Wanted: a support for the moving end of a cable drag chain, behind a plate that travels sideways at 600 mm/s.

Use the plate's underside as z = 0 and its ball screw's axis as x = y = 0, with y rearward. The plate ends at y = 118. From below it offers two M4 threads at (40, 84) and (40, 106). A motor hangs beside them and fills everything up to x = 28.5.

The chain's end link arrives along x. It is 40 mm wide, from y = 122 to 162, and its floor must lie at z = 12. It has two 3.4 mm holes, at (49.2, 134) and (49.2, 148), and is screwed down from above after everything else is in place. Nobody can hold a nut underneath by then.

Allow 20 N downward at the link for chain, cables and tubes. Indoors, dry. Quantity: 200 a year.

The chain's floor lies 12 mm above the face that carries the bracket, so the part is a stepped strip: flat under the plate, up behind its rear edge, then flat under the link. Two bends in 1.9 mm DC01 make it, laser-cut and zinc-plated.

It runs from x = 32 to 65. That leaves 3.5 mm to the motor and covers both link holes. The riser stands 1.9 mm behind the plate's edge.

The section at the rear M4 hole works hardest: 20 N x 35 mm = 700 N mm on 28.5 mm of width gives about 41 MPa, which mild steel carries easily.

For the link, the bracket has two 4.2 mm holes for pressed-in M3 nuts, so the chain can be screwed on from above with one hand.

The model, in build123d:

```python
"""Chain bracket."""

import math
from functools import cache
from build123d import *

UP, DOWN, RIGHT, LEFT, REAR, FRONT = (Vector(v) for v in ((0, 0, 1), (0, 0, -1), (1, 0, 0), (-1, 0, 0), (0, 1, 0), (0, -1, 0)))
FLOOR_T = 1.9
PLATE_19 = 19.05
CLEAR = {3: 3.4, 4: 4.5, 5: 5.5, 6: 6.6, 8: 9}
CLINCH = {3: (4.2, 6.3, 1.5), 4: (5.4, 7.9, 2)}  # self-clinching nuts: shank and hole, body, height
BEAM_Z = 517.5
MODULE_HALF = 50
HEAD_X = -282
CHAIN_X = -300
CHAIN_Y = 660
CHAIN_W = 40
CHAIN_H = 20
CHAIN_PITCH = 25
CHAIN_SCREW_Y = (-8, 6)
CHAIN_BEND, CHAIN_RUNS = (15, 44, 73, 102, 131, 160, 173, 176, 178), (17, 11)  # headings of the links in the bend; straight links
CHAIN_LIFT = 12  # of the moving end, above the top plate's underside
Z_TOP = 685
Z_PLATE_UNDER = Z_TOP - PLATE_19
SCREW_Y = 518
Z_PLATE_REAR = 118
CHAIN_BRACKET_SCREW = [(40, 84), (40, 106)]


def normal_to(axis, at=0):
    """The sketch plane across an axis. X: y, z. Y: x, z. Z: x, y."""
    return {"X": Plane.YZ.offset(at), "Y": Plane.XZ.offset(-at), "Z": Plane.XY.offset(at)}[axis]


def outline(points, plane=Plane.XY, voids=()):
    """A sketch through (u, v) corners; (u, v, r) is a corner with a radius."""
    with BuildSketch(plane) as sketch:
        for loop, mode in [(points, Mode.ADD), *((void, Mode.SUBTRACT) for void in voids)]:
            with BuildSketch(mode=mode) as shape:
                Polygon(*[p[:2] for p in loop], align=None)
                for r in sorted({p[2] for p in loop if len(p) > 2}):
                    spots = [p[:2] for p in loop if p[2:] == (r,)]
                    fillet([v for v in shape.vertices() if any(math.dist((v.X, v.Y), s) < 1e-4 for s in spots)], r)
    return sketch.sketch


def prism(axis, points, start, end, mode=Mode.ADD, voids=()):
    """An outline extruded along an axis."""
    way = {"X": RIGHT, "Y": REAR, "Z": UP}[axis]
    extrude(outline(points, normal_to(axis, min(start, end)), voids), abs(end - start), dir=way, mode=mode)


def facing(point, way):
    """A place at a point, with its z along a direction."""
    return Plane(origin=point, z_dir=way).location


def turned(profile):
    """A solid of revolution about z, from (radius, z) corners."""
    with BuildPart() as piece:
        revolve(outline(profile, Plane.XZ), Axis.Z)
    return piece.part


def steps(*stages):
    """A turned profile from (diameter, from z, to z) stages, in order along the axis."""
    return [(0, stages[0][1]), *[(d / 2, z) for d, *ends in stages for z in ends], (0, stages[-1][2])]


def feature(profile, points, way, mode=Mode.SUBTRACT):
    """A turned feature at each point; its z looks along way, out of the face."""
    tool = turned(profile)
    with Locations(*[facing(p, way) for p in points]):
        add(tool, mode=mode)


def holes(points, way, d, depth):
    feature(steps((d, 0, -depth)), points, way)


def folded(line, t, r):
    """The section of bent sheet: line is one face, the metal lies to its right, r is the inside radius."""
    ways = [(Vector(*b) - Vector(*a)).normalized() for a, b in zip(line, line[1:])]
    near, far = [], []
    for p, a, b in zip(line, [ways[0], *ways], [*ways, ways[-1]]):
        q = Vector(*p) + Vector(a.Y + b.Y, -a.X - b.X) * (t / (1 + a.dot(b)))
        turn = a.cross(b).Z
        radii = ((), ()) if abs(turn) < 1e-6 else ((r,), (r + t,)) if turn > 0 else ((r + t,), (r,))
        near.append((*p, *radii[0]))
        far.append((q.X, q.Y, *radii[1]))
    return near + far[::-1]


def at_z(points, z):
    return [(x, y, z) for x, y in points]


def chain_pins():
    """x and z of the drag chain's pivots, from the fixed end to the head."""
    pins, (lower, upper) = [(CHAIN_X, BEAM_Z + MODULE_HALF + CHAIN_H / 2)], CHAIN_RUNS

    def link(heading):
        x, z = pins[-1]
        pins.append((x + CHAIN_PITCH * math.cos(math.radians(heading)), z + CHAIN_PITCH * math.sin(math.radians(heading))))

    for heading in (*[0] * lower, *CHAIN_BEND):
        link(heading)
    sag = math.degrees(math.asin((pins[-1][1] - Z_PLATE_UNDER - CHAIN_LIFT - CHAIN_H / 2) / (upper * CHAIN_PITCH)))
    for heading in (*[180 + sag] * upper, 180):
        link(heading)
    return pins


CHAIN_PINS = chain_pins()
CHAIN_END_SCREWS = [(CHAIN_PINS[-1][0] + CHAIN_PITCH / 2 - HEAD_X, CHAIN_Y - SCREW_Y + y) for y in CHAIN_SCREW_Y]


@cache
def make_chain_bracket():
    """Carries the drag chain's moving end. Origin: on the ball screw's axis, at the plate's underside."""
    left, right, front, rear = 32, 65, CHAIN_BRACKET_SCREW[0][1] - 10, CHAIN_Y + CHAIN_W / 2 - SCREW_Y
    with BuildPart() as piece:
        prism("X", folded([(front, 0), (Z_PLATE_REAR + FLOOR_T, 0), (Z_PLATE_REAR + FLOOR_T, CHAIN_LIFT), (rear, CHAIN_LIFT)], FLOOR_T, FLOOR_T), left, right)
        holes(at_z(CHAIN_BRACKET_SCREW, 0), UP, CLEAR[4], FLOOR_T)
        holes(at_z(CHAIN_END_SCREWS, CHAIN_LIFT), UP, CLINCH[3][0], FLOOR_T)
    return piece.part


result = make_chain_bracket()
```
